The outlet half of a toy's check valve goes over a black polycarbonate body and closes it for good. Count from the body's shoulder, which is 8.8 mm across. A spigot of 7.2 mm diameter stands 4.4 mm high on it, and on this lies a seat flange 0.8 mm thick and 6.6 mm wide, which the housing must hold down. Next comes a rubber disc, 3.4 mm across and 0.8 mm thick, that may lift by 0.8 mm. Four lugs guide it, 4.8 mm across their tips, and the air passes between them. A spring of 3.2 mm diameter presses on the disc and ends at 14 mm. The air leaves into a soft hose of 3.2 x 2 mm, in line. Pressure reaches 4 bar. The makers need 30,000 a year and want the valve's working to be seen.

Clear polycarbonate shows the disc moving and lets a laser through to the black spigot, so the joint needs no glue. The bore is 7.14 mm, a press of 0.03 mm a side. At 4 bar the air pushes with 0.4 x 41 = 16 N, which is little for a weld all round the spigot.

Inside, the bore steps down with the parts it holds. A shoulder at 5.2 mm traps the flange. A 5 mm chamber lets the disc lift to a second shoulder at 6.8 mm. A tapering hole then guides the spring to its end at 14 mm.

The outside is 9.4 mm across with two raised rings, and narrows to a 3.2 mm neck. The hose spigot is 2.4 mm with a 2.7 mm barb. Its airway is only 0.6 mm, which leaves 0.9 mm of wall. Split halves form the outside, and a slide from each end the bore.

The model, in CadQuery:

```python
"""Check housing. The body's shoulder lies at z = 4.6, and the hose spigot points to +z."""

import cadquery as cq

LASER_FIT = 0.03  # a side: the press that holds a clear piece on a black one while a laser welds them through it
AIRWAY = 1
HOSE_ON = 3.5
HOSE_SPIGOT = 2.4
HOSE_BARB = 2.7
CHECK_R = 4.4
CHECK_BORE = 5
CHECK_STEP = 4.6
CHECK_END = 9
CHECK_SPIGOT = 7.2
CHECK_DISC = 0.8
CHECK_LIFT = 0.8
CHECK_SPRING = 8
CHECK_OUT = 24.5
CHECK_THROAT = 0.6
CHECK_BEADS = (5.4, 7.2)
SPRING_D = 3.2


def turned(*corners):
    """The solid of a profile (radius, height) about z."""
    return cq.Workplane("XZ").polyline(corners).close().revolve(360, (0, 0), (0, 1))


def hose_spigot():
    """A barbed spigot on z = 0, without its airway."""
    r = HOSE_SPIGOT / 2
    return turned((0, 0), (r, 0), (r, HOSE_ON - 1.2), (HOSE_BARB / 2, HOSE_ON - 1.2), (r, HOSE_ON), (0, HOSE_ON))


CHECK_OUT_SEAT = CHECK_END + 0.8
CHECK_SPRING_AT = CHECK_OUT_SEAT + CHECK_DISC

r, stop, end = CHECK_R + 0.3, CHECK_SPRING_AT + CHECK_LIFT, CHECK_SPRING_AT + CHECK_SPRING
bore, throat, tip = CHECK_SPIGOT / 2 - LASER_FIT, CHECK_THROAT / 2, CHECK_OUT + HOSE_ON

housing = turned((0, CHECK_STEP), (r, CHECK_STEP), (r, end - 1.6), (1.6, end + 1.8), (1.6, CHECK_OUT), (0, CHECK_OUT))
bead = turned((0, -0.5), (r, -0.5), (r + 0.25, -0.25), (r + 0.25, 0.25), (r, 0.5), (0, 0.5))
for z in CHECK_BEADS:
    housing = housing.union(bead.translate((0, 0, z)))
housing = housing.union(hose_spigot().translate((0, 0, CHECK_OUT)))
housing = housing.cut(
    turned(
        (0, CHECK_STEP), (bore + 0.3, CHECK_STEP), (bore, CHECK_STEP + 0.3), (bore, CHECK_OUT_SEAT),
        (CHECK_BORE / 2, CHECK_OUT_SEAT), (CHECK_BORE / 2, stop), (2.1, stop), (SPRING_D / 2 + 0.15, end),
        (AIRWAY / 2, end), (AIRWAY / 2, CHECK_OUT - 1.3), (throat, CHECK_OUT - 1), (throat, tip), (0, tip),
    )
)

result = housing
```
